This is the motor case of a joint drive; the robot has four, so 400 a year. Distances run back from its front face.
- Front: a reducer and end shield, held by six M5 screws on a 90 mm circle; the shield's pilot enters an 80 mm bore by 2 mm.
- Stator: 80 mm across, bonded in from 5.5 to 25.5, with end turns 2.5 mm longer each way. Its 3.5 mm lead runs back to the circuit board. The rotor runs in it with a 0.4 mm gap.
- Rear rotor bearing: 37 mm across, bonded in from 28.5 to 35.5.
- Behind 36.5: a brake solenoid 16 mm wide, reaching out to radius 49, on two M2 screws, and a 78 mm circuit board on three M2.5 screws, all on a 62 mm circle.
- Rear face, at 53.5: six M5 screws and a 5 mm dowel on a 90 mm circle fix it in a 100 mm bore. A 6 mm cable enters from the side.

It passes 229 N m from front to rear.

The air gap of 0.4 mm decides how this is made. The stator's bore and the bearing's seat must share one axis, so both are turned from the front in one chucking. 6061 bar suits that and keeps the case light.

Outside it is 99.9 mm, which slides into the 100 mm bore. The 80 mm bore leaves a wall of almost 10 mm, enough for M5 threads with 2.5 mm of metal on each side. A ledge at 25.5 mm stops the stator. Behind it an 8 mm middle wall holds the bearing against a 1 mm lip and carries the threads for brake and board, and a 4.5 mm hole for the motor's lead.

For 229 N m by friction alone, each M5 screw must clamp with 229 / (6 x 0.045 x 0.15) = 5.7 kN, which class 12.9 gives. The threads are 12 mm deep or more. The front and rear circles are turned 30° against each other.

Two notches are milled from the rear: 17 mm wide for the solenoid, 10 mm for the cable.

CAD program (FreeCAD, mm):

```python
"""Waist housing. z = 0 is the drive's output face: the case's front face lies at z = -46.5, its rear face at z = -100."""

import math
import FreeCAD as App
import Part
from FreeCAD import Vector

Z = Vector(0, 0, 1)
CASE_PLAY = 0.1
LEAD = 0.5
PITCH = {5: 0.8}
BEARING = {6805: (25, 37, 7)}

# A joint's drive: the output face at z = 0, then reducer, motor, brake, encoders and servo drive toward -z.
d, length = 100, 100
flange, flex_cup = 11, 34
case_pcd, case_m = 90, 5
stator, stack, turns = 80, 20, 2.5
star, solenoid = 56, 16
cable, lead = 6, 4.5
shaft, race, race_wide = BEARING[6805]
gear = flange + flex_cup
shield_z = -gear - 1.5
front_z = 0.5 - gear - race_wide
stack_z = min(shield_z - 2.5 - turns, front_z - 0.5) - stack
wall_z = stack_z - turns - 0.5
brake_z = wall_z - race_wide - 1
NOTCH_DEEP = 11
BRAKE_TURN = 120
SHORT_LEAD = 0.3


def turned(profile):
    """Revolves a half section of (radius, z) corners about the z axis."""
    points = [Vector(r, 0, z) for r, z in profile]
    return Part.Face(Part.makePolygon(points + points[:1])).revolve(Vector(0, 0, 0), Z, 360)


def holes(points, way, d, depth):
    return [Part.makeCylinder(d / 2, depth, p, way) for p in points]


def tapped(points, way, m, depth):
    """Blind threads, drilled three pitches deeper."""
    return holes(points, way, m - PITCH[m], depth + 3 * PITCH[m]) + holes(points, way, m, depth)


def reamed(points, way, d, depth):
    """Blind holes for dowels, drilled a little deeper."""
    return holes(points, way, d - 0.2, depth + 1.5) + holes(points, way, d, depth)


def circle(pcd, count, z, first=30):
    """The points of a bolt circle."""
    angles = [math.radians(first + k * 360 / count) for k in range(count)]
    return [Vector(pcd / 2 * math.cos(a), pcd / 2 * math.sin(a), z) for a in angles]


def case_holes(z):
    return circle(case_pcd, 6, z, 0)


def mount_holes(z):
    return circle(case_pcd, 6, z)


def case_dowel(z):
    """Across from the cable's notch. It is pressed into the housing, and stands out by its diameter."""
    return circle(case_pcd, 1, z, 180)


def board_holes(z):
    return [p for turn in (60, 220, 300) for p in circle(star + 6, 1, z, turn)]


def brake_holes(z):
    """In the solenoid's two ears."""
    return [p for turn in (-27, 27) for p in circle(star + 6, 1, z, BRAKE_TURN + turn)]


def brake_notch(start, z0, z1, play=0):
    """The solenoid's room, from a radius out through the housing's wall."""
    end = d / 2 - 1 + 4 * play
    half = solenoid / 2 + play
    notch = Part.makeBox(end - start, 2 * half, z1 - z0, Vector(start, -half, z0))
    return notch.rotated(Vector(0, 0, 0), Z, BRAKE_TURN)


def lead_way(z):
    """Where the motor's lead passes from the winding to the servo drive."""
    return circle(star + 6, 1, z, 180)


def housing_profile():
    out, room, bore, lip = (d - CASE_PLAY) / 2, stator / 2, race / 2, race / 2 - 1.5
    return [(room + SHORT_LEAD, shield_z), (room, shield_z - SHORT_LEAD), (room, stack_z), (room - 1.5, stack_z), (room - 1.5, wall_z), (bore + LEAD, wall_z), (bore, wall_z - LEAD),
            (bore, brake_z + 1), (lip, brake_z + 1), (lip, brake_z), (room, brake_z), (room, LEAD - length), (room + LEAD, -length), (out - LEAD, -length),
            (out, LEAD - length), (out, shield_z)]


part = turned(housing_profile())

cuts = tapped(case_holes(shield_z), Vector(0, 0, -1), case_m, 2 * case_m + 2)
cuts += tapped(mount_holes(-length), Z, case_m, 2 * case_m + 2.5)
cuts += reamed(case_dowel(-length), Z, case_m, case_m + 2)
cuts += holes(board_holes(brake_z), Z, 2.5, wall_z - brake_z)
cuts += holes(brake_holes(brake_z), Z, 2, wall_z - brake_z)
cuts.append(brake_notch(stator / 2 - 3, -length, brake_z, 0.5))
cuts += holes(lead_way(brake_z), Z, lead, wall_z - brake_z)
cuts.append(Part.makeBox(d - stator / 2 + 2, cable + 4, NOTCH_DEEP, Vector(stator / 2 - 2, -cable / 2 - 2, -length)))  # the cable's way in

for tool in cuts:
    part = part.cut(tool)

result = part.removeSplitter()
Part.show(result)
```
